A depth camera looks out through a window in the front of a robot's housing. Hold it there, on the floor plate, so that the housing can come off without disturbing its aim.

Datum: robot's middle, front toward −y, heights from the ground. The camera weighs 75 g and is 90 wide, 25 high and 25 deep. Its optical axis is level, at x 0 and height 150. Two M3 threads in its back, at x ±22.5, lie at that height. The window's inner face is at y −271, and the camera's front should come within about 2 mm of it. The plate's top is at 132, with M4 threads at x ±22, y −229. Indoor use, with jolts from floor joints. One per robot, 300 a year.

With 2 mm to the window, the camera's back comes to y −244. A plain angle reaches both faces: an upright leg at that plane and a foot on the plate, from one bend.

I make it from 2 mm S235, laser-cut, bent and powder coated. The camera weighs under 1 N and sits only 18 mm above the plate, so stiffness is ample and the aim depends on the bend's squareness.

The upright is 63 mm wide, which leaves 9 mm outside each camera hole, and ends at height 160. The foot reaches back to y −221, 8 mm past its screws. The foot points rearward, away from the camera, so a key reaches those screws from above. Holes of 3.4 and 4.5 mm give a little room to square the camera to the window before tightening.

The part in CadQuery (millimetres):

```python
"""Camera bracket."""

import cadquery as cq

CAMERA_Z = 150
BASE_Z = 128
BASE_T = 4
FLOOR_Z = BASE_Z + BASE_T
BRACKET_T = 2
CLEARANCE = {3: 3.4, 4: 4.5, 6: 6.6, 8: 9}
CAMERA_BACK, CAMERA_HOLES, CAMERA_SCREWS = -244, 45, [(-22, -229), (22, -229)]
SIDES = (1, -1)  # left, right

top = CAMERA_Z + 10
front = CAMERA_SCREWS[0][1] + 8
bend = 2 * BRACKET_T  # outside radius; the inside radius is BRACKET_T

bracket = (
    cq.Workplane("YZ")
    .moveTo(CAMERA_BACK, top)
    .lineTo(CAMERA_BACK, FLOOR_Z + bend)
    .tangentArcPoint((CAMERA_BACK + bend, FLOOR_Z), relative=False)
    .lineTo(front, FLOOR_Z)
    .lineTo(front, FLOOR_Z + BRACKET_T)
    .lineTo(CAMERA_BACK + bend, FLOOR_Z + BRACKET_T)
    .tangentArcPoint((CAMERA_BACK + BRACKET_T, FLOOR_Z + bend), relative=False)
    .lineTo(CAMERA_BACK + BRACKET_T, top)
    .close()
    .extrude(CAMERA_HOLES / 2 + 9, both=True)
)

camera_holes = (
    cq.Workplane("XZ", origin=(0, CAMERA_BACK, 0))
    .pushPoints([(s * CAMERA_HOLES / 2, CAMERA_Z) for s in SIDES])
    .circle(CLEARANCE[3] / 2)
    .extrude(-BRACKET_T)
)
screw_holes = (
    cq.Workplane("XY", origin=(0, 0, FLOOR_Z))
    .pushPoints(CAMERA_SCREWS)
    .circle(CLEARANCE[4] / 2)
    .extrude(BRACKET_T)
)

result = bracket.cut(camera_holes).cut(screw_holes)
```
